This block joins a ball nut to a guide block and carries whatever the slide moves: a tool of 15 kg, or a beam. Heights are from the guide block's top.

- Guide block: 40 wide, 46 long over its end caps, its ground sides 31 long. Four M3 threads on 28 across × 15 along, 3.6 deep.
- Ball nut, on a 16 mm screw: axis at 18.5, body 28 × 47, thrust 680 N. Flange 48 wide, 40 over its upper and lower flats, with six M5 screws on a 38 circle at 0, 45, 135, 180, 225 and 315°. The screw's end bearings fix its axis, and the flange must stand square to the rail.
- On top: a flat face above the flange, with four M4 threads on a 30 mm square. What sits there is located by two pins with 6.5 mm heads, 5 long with a 0.6 lead. Their places are yours.

Buyers also fix brackets to the sides. 2,000 a year; the fitters have hand tools only.

The guide block's threads can only be reached from above, past the nut. So four deep ways run down from the top face to 5 mm above the guide block, and their M3 screws go in before the nut does. The ways cut into the nut's bore, so they are drilled first.

The same four holes locate what sits on top. They are drilled 6.3 and reamed to 6.5 for the first 4.7 mm. The step lies just past a pin's full diameter, so no pin can work down.

The nut's bore is 28.4, so the nut settles on the screw's axis before its flange is tightened. A rib 1.5 high lies against the guide block's ground side. It is cut in one set-up with the flange's face, which makes that face square to the rail.

The body is milled from 6061-T6 bar, 48 × 54 and 39.5 high, 1 mm above the flange. Each side has four M4 and two M3 threads for brackets.

The model, in FreeCAD:

```python
"""Carriage. Built about the screw's axis, with +y up and the guide block's top at y = -18.5; the nut goes in from +z."""

import math
import FreeCAD as App
import Part
from FreeCAD import Vector

AXIS_H = 47  # screw axis above the underside of the profile that bears the rail; CARRIAGE_TOP, CARRIAGE_BASE and SIDE_M4_AT count from there too
EDGE = 0.5  # edge breaks and lead-ins
CORE = {2: 1.6, 3: 2.5, 4: 3.3, 5: 4.2}
CLEAR = {3: 3.4, 4: 4.5, 5: 5.5}
REAM_STOCK = 0.2
PIN_HEAD_L = 5
PIN_LEAD = 0.6
PROFILE_H = 15
SEAT_DEEP = 0.5
SEAT_H = PROFILE_H - SEAT_DEEP
NUT_D = 28
NUT_PCD = 38
NUT_HOLES = [(NUT_PCD / 2 * math.cos(math.radians(a)), NUT_PCD / 2 * math.sin(math.radians(a))) for a in (0, 45, 135, 180, 225, 315)]
GUIDE_W = 40
GUIDE_H = 14
GUIDE_STEEL_L = 31
GUIDE_HOLES = (28, 15)
CARRIAGE_W, CARRIAGE_L, CARRIAGE_TOP = 48, 54, 68
CARRIAGE_BASE = SEAT_H + GUIDE_H
CARRIAGE_FLOOR = 5  # under the heads of the guide block screws
NUT_SEAT_D = NUT_D + 0.4  # the nut finds the screw's axis before its flange is tightened
NUT_BORE_DEEP, SCREW_WAY_D = 48, 18
DATUM_W, DATUM_H = 2, 1.5  # the rib that the guide block's ground side lies against
ACCESS_D = 6.5  # DIN 974 for M3 heads
ACCESS_EDGE = 0.2  # edge break at the mouths of the ways to the guide block's screws, which are reamed for the pins of what sits on top
ACCESS_REAMED = PIN_HEAD_L - PIN_LEAD / 2  # the step lies just past a pin's full diameter, so that no pin can work out
TOOL_HOLES = 30  # four M4 on a square
TOOL_THREAD = (8, 9.3)  # thread depth, drill depth
NUT_THREAD = (7.3, 8.6)
SIDE_M4_AT, SIDE_M4_GRID, SIDE_M4_THREAD = 48, (38, 20), (4.8, 6)
SIDE_M3_SPAN, SIDE_M3_THREAD = 10, (4, 4.9)


def grid(width, height):
    return [(x * width / 2, y * height / 2) for x, y in ((-1, -1), (1, -1), (1, 1), (-1, 1))]


def bore(diameter, depth, mouth, inward):
    return Part.makeCylinder(diameter / 2, depth, mouth, inward)


def tapped(size, depths, mouth, inward):
    """A blind thread: (thread depth, drill depth)."""
    thread, drill = depths
    return [bore(size, thread, mouth, inward), bore(CORE[size], drill, mouth, inward)]


def lead_in(diameter, mouth, inward, size=EDGE):
    """Chamfers the mouth of a bore."""
    return Part.makeCone(diameter / 2 + size, diameter / 2 - size, 2 * size, mouth, inward)


top, base, end = CARRIAGE_TOP - AXIS_H, CARRIAGE_BASE - AXIS_H, CARRIAGE_L / 2
carriage = Part.makeBox(CARRIAGE_W, top - base, CARRIAGE_L, Vector(-CARRIAGE_W / 2, base, -end))
carriage = carriage.makeChamfer(EDGE, [e for e in carriage.Edges if e.BoundBox.YLength > 1])
carriage = carriage.makeChamfer(EDGE / 2, [e for e in carriage.Edges if e.BoundBox.YLength < 1])

# it sets the nut's flange square to the rail
datum = Part.makeBox(DATUM_W, DATUM_H, GUIDE_STEEL_L, Vector(GUIDE_W / 2, base - DATUM_H, -GUIDE_STEEL_L / 2))
carriage = carriage.fuse(datum).removeSplitter()

inward = Vector(0, 0, -1)
mouth = Vector(0, 0, end)
cuts = [
    bore(NUT_SEAT_D, NUT_BORE_DEEP, mouth, inward),
    bore(SCREW_WAY_D, CARRIAGE_L + 1, mouth, inward),
    lead_in(NUT_SEAT_D, mouth, inward),
]
for x, y in NUT_HOLES:
    cuts += tapped(5, NUT_THREAD, Vector(x, y, end), inward)

down = Vector(0, -1, 0)
for x, z in grid(*GUIDE_HOLES):  # the guide block's screws go down these before the nut goes in
    mouth = Vector(x, top, z)
    cuts += [
        bore(ACCESS_D - REAM_STOCK, top - base - CARRIAGE_FLOOR, mouth, down),
        bore(CLEAR[3], top - base + 1, mouth, down),
        bore(ACCESS_D, ACCESS_REAMED, mouth, down),
        lead_in(ACCESS_D, mouth, down, ACCESS_EDGE),
    ]
for x, z in grid(TOOL_HOLES, TOOL_HOLES):
    cuts += tapped(4, TOOL_THREAD, Vector(x, top, z), down)

side_y = SIDE_M4_AT - AXIS_H
for side in (-1, 1):
    inward = Vector(-side, 0, 0)
    for z, y in grid(*SIDE_M4_GRID):  # for side brackets and switch flags
        cuts += tapped(4, SIDE_M4_THREAD, Vector(side * CARRIAGE_W / 2, side_y + y, z), inward)
    for z in (-SIDE_M3_SPAN / 2, SIDE_M3_SPAN / 2):
        cuts += tapped(3, SIDE_M3_THREAD, Vector(side * CARRIAGE_W / 2, side_y, z), inward)

for tool in cuts:
    carriage = carriage.cut(tool)

result = carriage.removeSplitter()
Part.show(result)
```
